On top of the robot's 40 × 40 mm column sits one piece that carries neck, body shells and switch panel. Positions from the column's centre, x sideways, y rearward:

- column: M8 at the centre, and M5 through two corner brackets at (±38, 0)
- neck: four M5 posts at (±50, ±40)
- shell ribs: M4 at (±128, ±12), which may land 1.5 mm off sideways
- switch panel: M4 at (±32, 123), with a foot 88 mm wide from y = 92 to 136

Cable looms with their plugs come up just behind the column and need a way through. A 20 N push on the head acts 320 mm above. A 50 N press on the stop button acts 49 mm above, forward. The shells leave x = ±164 and y = ±148. Keep it light, since it sits high. Twenty a year.

Neck, ribs and panel all stand on one plane above the column, so a flat plate is enough: 5 mm 5052 aluminium, laser-cut with every hole and slot in the same pass. Aluminium keeps weight down high on the robot.

The outline follows the fixings. A 298 × 44 mm beam reaches the ribs, a 124 × 104 mm pad takes the neck posts, and an 88 mm tongue runs back to y = 134 under the panel. The 40 × 64 mm window behind the column passes the looms. Its 8 mm corners don't guard the cable, which bends over the window's upper and lower edges. The laser leaves these sharp, and the program draws them so: round them by about 0.5 mm with a file before the looms go in.

The window leaves 48 mm of tongue. A 50 N press gives 2.5 N m there, about 12 MPa. The head push gives 6.4 N m, some 80 N on each pair of posts 20 mm beyond the column, about 5 MPa.

The rib holes are slots with 3 mm of sideways travel, to take up shells that come out wide or narrow.

CAD program (CadQuery, mm):

```python
"""Shoulder plate."""

import cadquery as cq

PANEL_SCREW = (32, 123)
CLEAR = {2: 2.4, 3: 3.4, 4: 4.5, 5: 5.5, 6: 6.6, 8: 9}
SHELL_SET = 3
PLATE_T = 5
COLUMN_W = 40
GUSSET_HOLE = 18
SHOULDER_BEAM, SHOULDER_PAD, SHOULDER_TONGUE, SHOULDER_WINDOW = (298, 44), (124, 104), (88, 134), (40, 64, 55)
LUG_SCREW = (128, 12)
NECK_POST = (50, 40)


def corners(x, y):
    return [(x, y), (-x, y), (-x, -y), (x, -y)]


LUG_HOLES = corners(*LUG_SCREW)

# way for the looms
window = (
    cq.Workplane("XY")
    .box(*SHOULDER_WINDOW[:2], PLATE_T, centered=(True, True, False))
    .edges("|Z")
    .fillet(8)
    .translate((0, SHOULDER_WINDOW[2], 0))
)

plate = (
    cq.Workplane("XY")
    .box(*SHOULDER_BEAM, PLATE_T, centered=(True, True, False))
    .union(cq.Workplane("XY").box(*SHOULDER_PAD, PLATE_T, centered=(True, True, False)))
    .union(cq.Workplane("XY").box(*SHOULDER_TONGUE, PLATE_T, centered=(True, False, False)))
    .edges("|Z")
    .fillet(6)
    .cut(window)
    .faces(">Z")
    .workplane(origin=(0, 0, PLATE_T))
    .hole(CLEAR[8])
    .pushPoints(LUG_HOLES)
    .slot2D(SHELL_SET + CLEAR[4], CLEAR[4])
    .cutThruAll()
    .rarray(COLUMN_W + 2 * GUSSET_HOLE, 1, 2, 1)
    .hole(CLEAR[5])
    .pushPoints(corners(*NECK_POST))
    .hole(CLEAR[5])
    .pushPoints(corners(*PANEL_SCREW)[:2])
    .hole(CLEAR[4])
)

result = plate
```
